This is the backbone of a blotter's lid: it takes the pressing force and guides cooling air. Datum: plate's middle in plan, y rearward; z from the plastic frame below.

- Plate, 80 x 200 mm, and finned sink, 76 x 196 mm, fin tops at z 15.5, rise 6 mm. They hang on four 6 mm shoulder screws at x ±32, y ±75, heads seating at z 33.5. Round each is an 11 mm spring, 25.5 mm long from z 5, up to 31 N.
- Guide bush, 12 x 20 mm, in the middle.
- Hinge: 12 mm journals at y 145, z 8.5, the right one the knurled body of a 3 N m brake, pressed in; post faces at x ±33. At 92° the lid must stop on shoulders in these posts, with about 560 N each.
- Handle: M6 pivots at y -4, M5 stops at y -30.5, z 13.5, seating at x ±50.2; 68 N pull on each pivot, up to 280 N on each stop.
- Fan, 40 mm square, at y 33.
- Lid screws: x ±60, y -57 and 96; the plastic frame's bosses for them end at z 0 in front and z 21.5 behind.
- On the sink, reached through the roof: cathode terminal at x 32, y -50; temperature sensor and thermal cut-out at x 0, y -69 and -88.
- Cable clip on the roof: M4 screw at x 10.5, y 96.
- The plastic frame's coaming round the plate, 85.2 x 205.2 mm, rises to z 5 and passes under the rear wall.

6,000 a year.

Springs, latch and hinge all meet here, and bores must line up across them. One die casting in aluminium A380 does that; the holes are then reamed and tapped in two jigs. At 6,000 a year it beats milling.

The body is a hood, 100 x 207 mm, open at the front, with a 3 mm roof. It carries the load and is also the air duct over the fins. The roof's underside is 6 mm above the fin tops, which is the plate's travel.

The springs are longer than the hood is high, so four towers rise through the roof to z 33.5 and house them. A taller boss in the middle holds the full 20 mm of bush.

Two lugs, 6 mm thick, run back to the hinge. A finger on each, 8 mm wide and 4.5 mm thick, reaches over the post and lands at 92°. With 560 N acting 5.8 mm out, it sees about 70 MPa. Ears at the sides take the four lid screws.

The model, in CadQuery:

```python
"""Load frame. The brief's datum lies at y 57, z 127.5 here."""

import math
import cadquery as cq

SIDES = (-1, 1)
WALL, DRAFT, LEAST_DRAFT, PLAY = 2.5, 1, 0.6, 0.2
CLEAR_D = 3.9
WIDTH = 300
REAR = 220
STATION_Y = 57
LID_W = 143
LID_SCREWS = [(s * 60, y) for s in SIDES for y in (0, 153)]
LID_OPEN = 92
HINGE_Y, HINGE_Z = 202, 136
POST_X = 33
FINGER_W, FINGER_R, RELIEF_W = 8, (8, 12.5), 4  # a finger on each lug lands on a shoulder of its post
LUG_X = 23
LUG_T = 6
JOURNAL_D = 12
PIVOT_Y = 53
PIVOT_Z = 141
STOP_R = 26.5
COLLAR_D = 10
PIN_SEAT_X = (41, 50.2)
HANDLE_PINS = [(PIVOT_Y, PIVOT_Z), (PIVOT_Y - STOP_R, PIVOT_Z)]
PLATE_W = 80
SINK_W = 76
RAIL_W = 12
RAIL_Z = 132.5
PLATE_GAP = 1
COAMING_T = 1.6
COAMING_Z = 132.5
BEARING_D = 12
BEARING_TOP = 169.5
PROBES = [(0, -12), (0, -31)]
PROBE_HOLE = 15
RAIL_X = (SINK_W - RAIL_W) / 2
GUIDES = [(s * RAIL_X, STATION_Y + t * 75) for s in SIDES for t in SIDES]
STUDS = [(-s * RAIL_X, STATION_Y + t * 50) for s in SIDES for t in SIDES]  # the first carries the cathode lead
GUIDE_L, GUIDE_HOLE, TERMINAL_HOLE, PLATE_DROP = 30, 6.5, 10, 1.5
HOOD_W, HOOD_L, HOOD_Z, HOOD_TOP, HOOD_T = 100, 207, 127.5, 152, 3
EAR_FACE, LUG_FACE, LUG_HEEL = HOOD_W / 2 + 0.5, LUG_X + LUG_T + 0.1, [(HINGE_Y + 4, HOOD_Z), (HINGE_Y + 9.5, HINGE_Z - 3)]
EAR_Z = {y: z for (_, y), z in zip(LID_SCREWS, (HOOD_Z, HOOD_TOP - HOOD_T))}
TOWER_Z = RAIL_Z + GUIDE_L - PLATE_DROP
SPRING_D = 11
FAN_S = 40
FAN_PITCH = 32
FAN_BORE = 37.4
FAN_Y, FAN_Z = 90, HOOD_TOP + 3
FAN_SCREWS = [(s * FAN_PITCH / 2, FAN_Y + s * FAN_PITCH / 2) for s in SIDES]
CLIP_REACH = 10.5
LID_CLIP_Y = 153


def pad(width, y0, y1, z0, z1, r, xs=(0,), draft=DRAFT):
    """A rounded block at each x, narrowing on its way from z0 to z1."""
    face = cq.Sketch().rect(width, abs(y1 - y0)).vertices().fillet(r)
    return (
        cq.Workplane("XY", origin=(0, 0, z0))
        .pushPoints([(x, (y0 + y1) / 2) for x in xs])
        .placeSketch(face)
        .extrude(z1 - z0, taper=draft)
    )


def pegs(places, d, start, end, draft):
    """A round, drafted boss or hole at each place."""
    high = abs(end - start)
    peg = cq.Solid.makeCone(
        d / 2,
        d / 2 - high * math.tan(math.radians(draft)),
        high,
        cq.Vector(0, 0, 0),
        cq.Vector(0, 0, 1 if end > start else -1),
    )
    return (
        cq.Workplane("XY", origin=(0, 0, start))
        .pushPoints(places)
        .eachpoint(lambda loc: peg.moved(loc), useLocalCoordinates=True)
    )


def span(size, middle=0):
    return middle - size / 2, middle + size / 2


def both(x):
    return -x, x


def hood_room(out=9):
    room = pad(HOOD_W - 2 * WALL, STATION_Y - HOOD_L / 2 - out, STATION_Y + HOOD_L / 2 - WALL, HOOD_Z, HOOD_TOP - HOOD_T, 2.5, draft=2)
    return room.faces(">Z").edges().fillet(1)


def backing(x):
    """A wall at x leans outward under what stands out from it."""
    return (
        cq.Workplane("XZ", origin=(0, REAR, 0))
        .polyline([(x, HOOD_Z), (x + 0.9, HOOD_TOP), (-x - 0.9, HOOD_TOP), (-x, HOOD_Z)])
        .close()
        .extrude(2 * REAR)
    )


def coaming_room():
    return pad(PLATE_W + 2 * (PLATE_GAP + COAMING_T) + 1.5, STATION_Y, STATION_Y + HOOD_L / 2 + 1.5, HOOD_Z, COAMING_Z + PLAY, 0.8, draft=4)


def load_frame_casting():
    back, lug_x = STATION_Y + HOOD_L / 2, LUG_X + LUG_T / 2
    finger_z, finger_tip, tower_y = [HINGE_Z + r for r in FINGER_R], POST_X + RELIEF_W - 0.4, GUIDES[1][1] + 5

    casting = pad(HOOD_W, *span(HOOD_L, STATION_Y), HOOD_Z, HOOD_TOP, 5)
    room = hood_room()
    for y, z in HANDLE_PINS:
        room = room.cut(pad(HOOD_W - 2 * PIN_SEAT_X[0] + 1, *span(15, y), HOOD_TOP, z - 7, 3, both(HOOD_W / 2), 2))
        casting = casting.union(pad(2 * PIN_SEAT_X[1] + 0.26, *span(COLLAR_D + 2, y), HOOD_Z, z + COLLAR_D / 2 + 1, 0.5, draft=LEAST_DRAFT))  # seats for the collars
    casting = casting.cut(room)

    casting = casting.union(pad(5, *span(13, LID_SCREWS[1][1]), HOOD_Z, HOOD_TOP, 0.5, both(EAR_FACE)).intersect(backing(EAR_FACE)))
    for x, y in LID_SCREWS:
        casting = casting.union(pad(18, *span(12, y), EAR_Z[y], EAR_Z[y] + HOOD_T, 2, [x - math.copysign(3, x)]))

    arm = (
        cq.Workplane("YZ", origin=(-WIDTH, 0, 0))
        .polyline([(0, HOOD_TOP - 1), (back - 1.5, HOOD_TOP - 1), (back - 1.5, HOOD_Z), *LUG_HEEL, (HINGE_Y + 9, finger_z[1]), (back, TOWER_Z - 2), (0, TOWER_Z - 2)])
        .close()
        .extrude(2 * WIDTH)
        .edges(cq.selectors.NearestToPointSelector((0, HINGE_Y + 9, finger_z[1])))
        .fillet(7)
    )
    casting = (
        casting
        .union(pad(LUG_T, tower_y, REAR, HOOD_Z, TOWER_Z, 1, both(lug_x)).intersect(arm))
        .union(pad(4, *span(FINGER_W + 2, HINGE_Y - 0.3), HOOD_Z, finger_z[0], 0.5, both(LUG_FACE)).intersect(backing(LUG_FACE)).intersect(arm))
        .union(pad(finger_tip - lug_x, *span(FINGER_W, HINGE_Y), *finger_z, 0.5, both((finger_tip + lug_x) / 2), LID_OPEN - 90))
        .union(pegs(GUIDES, SPRING_D + 7, HOOD_TOP, TOWER_Z, 2))
        .union(pegs([(0, STATION_Y)], BEARING_D + 8, HOOD_TOP, BEARING_TOP, 1.5))
        .union(pegs([(CLIP_REACH, LID_CLIP_Y)], 10, HOOD_TOP, FAN_Z, 3))
        .union(pad(FAN_S + 1, *span(FAN_S + 1, FAN_Y), HOOD_TOP, FAN_Z, 4, draft=3))
    )
    return (
        casting
        .cut(pegs(GUIDES, SPRING_D + 1.8, HOOD_TOP - HOOD_T, TOWER_Z - HOOD_T, 3))
        .cut(pegs([(0, FAN_Y)], FAN_BORE, FAN_Z, HOOD_TOP - HOOD_T, 3))
        .cut(coaming_room())
        .cut(pegs([(0, STATION_Y)], BEARING_D - 0.6, BEARING_TOP, HOOD_TOP - HOOD_T, 2.5))
    )


frame = load_frame_casting()
for place, d in zip([*HANDLE_PINS, (HINGE_Y, HINGE_Z)], (6, 5, JOURNAL_D)):
    frame = frame.cut(cq.Workplane("YZ", origin=(-LID_W / 2, 0, 0)).pushPoints([place]).circle(d / 2).extrude(LID_W))
for places, d in ((GUIDES, GUIDE_HOLE), (STUDS[:1], TERMINAL_HOLE), (LID_SCREWS, CLEAR_D), (FAN_SCREWS, 3), ([(CLIP_REACH, LID_CLIP_Y)], 4), (PROBES, PROBE_HOLE), ([(0, STATION_Y)], BEARING_D)):
    frame = frame.cut(cq.Workplane("XY", origin=(0, 0, HOOD_Z)).pushPoints(places).circle(d / 2).extrude(BEARING_TOP - HOOD_Z))

result = frame
```
